A harness 13.6 mm thick passes through the hollow shaft of a robot's forearm drive, which spins at up to 2,500 rpm, and needs a guard that turns with the forearm. The forearm's web offers an 18 H7 seat with three M3 threads on a 26 mm circle; from that face the spinning 19 mm bore extends to 69 mm and the screw heads that spin round its end to 72 mm, and a push-on bush, 5 mm deep, is to cover the far edge beyond them. The harness must be tied to the guard at the web end with a 3.6 mm cable tie, so that the joint's ±160° does not pull on its branches; 1,500 a year.

Between a 13.6 mm harness and a 19 mm spinning bore there is room only for a thin wall. I turn the tube from 6061 with 18 mm outside and 16.5 mm inside, which leaves 0.5 mm to the fast shaft.

It is held at one end only, so squareness matters. A 32 mm flange, 2 mm thick, is turned in the same chucking as the tube. An error of 0.01 mm across that flange moves the far end by 79 × 0.01 / 32 = 0.025 mm, well inside the gap.

The tube is 79 mm long, 10 mm more than the spinning bore, so the bush fits on outside it, 2 mm clear of the screw heads. On the flange stands an 8 mm high tongue, open on one side, against which the tie draws the harness. The tongue's tip is bevelled inside and all edges are tumbled round, since the strands lie on them.

CAD program (FreeCAD, mm):

```python
"""J4 cable tube."""

import math
import FreeCAD as App
import Part
from FreeCAD import Vector

CLEAR = {3: 3.4, 4: 4.5, 5: 5.5, 6: 6.6}
PLAY = 0.03
HOLLOW_TUBE = 18
HOLLOW_WALL = 0.75
TUBE_LENGTH = 79
TUBE_FLANGE = 2
TUBE_BRIM = 7
TONGUE = 8
TONGUE_WALL = 1.5
TONGUE_EDGE = 2


def ring(circle, count, height, start=0):
    angles = [math.radians(start + 360 * k / count) for k in range(count)]
    return [Vector(circle / 2 * math.cos(a), circle / 2 * math.sin(a), height) for a in angles]


def section(points):
    """The half section of a round piece, from radii and heights."""
    corners = [Vector(r, 0, z) for r, z in points]
    return Part.Face(Part.makePolygon(corners + corners[:1]))


def chamfered(points, size=0.4):
    """A half section with its square outside corners broken."""
    out, sense = [], math.copysign(1, sum(a[0] * b[1] - a[1] * b[0] for a, b in zip(points, points[1:] + points[:1])))
    for before, here, after in zip(points[-1:] + points, points, points[1:] + points[:1]):
        a = Vector(here[0] - before[0], here[1] - before[1], 0).normalize()
        b = Vector(after[0] - here[0], after[1] - here[1], 0).normalize()
        sharp = here[0] > 0 and sense * a.cross(b).z > 0.99
        out += [(here[0] - size * a.x, here[1] - size * a.y), (here[0] + size * b.x, here[1] + size * b.y)] if sharp else [here]
    return out


def cable_tube_profile():
    """Its flange holds it square inside the fast shaft, and the harness is tied to the tongue above."""
    bore = HOLLOW_TUBE / 2 - HOLLOW_WALL
    tube = (HOLLOW_TUBE - PLAY) / 2
    brim = HOLLOW_TUBE / 2 + TUBE_BRIM
    tongue = bore + TONGUE_WALL
    top = TUBE_FLANGE + TONGUE
    return chamfered([(bore, -TUBE_LENGTH), (tube, -TUBE_LENGTH), (tube, 0), (brim, 0), (brim, TUBE_FLANGE), (tongue, TUBE_FLANGE), (tongue, top), (bore + 0.8, top), (bore, top - 2)], 0.25)


def cable_tube_cuts():
    # open side of the tongue
    depth = TONGUE - 2.5
    cuts = [Part.makeBox(20, 36, depth, Vector(TONGUE_EDGE - 20, -18, TUBE_FLANGE + TONGUE - depth))]
    # screw holes
    for place in ring(HOLLOW_TUBE + TUBE_BRIM + 1, 3, -0.5, 60):
        cuts.append(Part.makeCylinder(CLEAR[3] / 2, TUBE_FLANGE + 0.5, place))
    return cuts


profile = cable_tube_profile()
cuts = cable_tube_cuts()

piece = section(profile).revolve(Vector(0, 0, 0), Vector(0, 0, 1), 360)
for cut in cuts:
    piece = piece.cut(cut)

result = piece.removeSplitter()
Part.show(result)
```
